- Hinge pin for one digit of a powered prosthetic hand; it must come out again for service.
- Datum: mid-plane of the bracket, whose outer faces are at 8 mm on either side.
- Bearings: two bronze bushes with 2.98 mm bores, each from 5.1 to 7.5 mm off the mid-plane. The pin turns in them.
- The digit between them is nylon, with a 2.85 mm hole, and must turn with the pin. It loads the pin about 3 mm from the mid-plane on each side.
- One outer face has a recess 5 mm across and 0.5 mm deep round the hole. The next bracket's face is 2 mm away on either side.
- Worst load across the pin: about 360 N. Sweat may reach it.
- 750 a year, at five per hand.

Sweat rules out plain steel, and a headed pin with a groove is a simple lathe part, so I turn it from 303 stainless.

The shank is 2.94 mm. It runs with 0.04 mm of play in the bushes and is 0.09 mm over the nylon hole, so the digit grips it and the wear goes to the bronze. With half of the 360 N acting about 3.3 mm inside each bush's centre, bending is roughly 600 N mm. Over a section modulus of 2.5 mm³ that gives 240 MPa, so the bar has to be cold-drawn.

Neighbouring brackets leave only 2 mm between them. The head is therefore 4.5 x 0.5 mm and sinks into the recess. At the other end a groove of 2.3 mm diameter, 0.7 mm wide, takes an E-clip, with 1 mm of pin beyond it. That end stands at most 1.8 mm out of the bracket. The next pin's head can stand 0.2 mm proud of its recess, so at worst the two just touch, and each has end play to give way.

From head to groove is 15.6 mm, 0.1 mm more than from the recess's floor to the far face. The clip is 0.6 mm thick and has another 0.1 mm in its groove, which gives 0.2 mm of end play.

The model, in CadQuery:

```python
"""Knuckle pin."""

import cadquery as cq

BRACKET_HALF = 8
PIN_D = 2.94
PIN_HEAD, CLIP_GROOVE, PIN_END = (4.5, 0.5), (2.3, 0.7), 1  # for DIN 6799 2.3


def pin_profile(grip):
    """From the head's top to the tip; the head bears at z = 0."""
    (head, high), (groove, wide), r = PIN_HEAD, CLIP_GROOVE, PIN_D / 2
    end = -grip - wide - PIN_END
    return [(0, high), (head / 2, high), (head / 2, 0), (r, 0), (r, -grip), (groove / 2, -grip), (groove / 2, -grip - wide), (r, -grip - wide), (r, end + 0.25), (r - 0.25, end), (0, end)]


KNUCKLE_GRIP = 2 * BRACKET_HALF - PIN_HEAD[1] + 0.1
profile = pin_profile(KNUCKLE_GRIP)

result = cq.Workplane("XZ").polyline(profile).close().revolve(360, (0, 0), (0, 1))
```
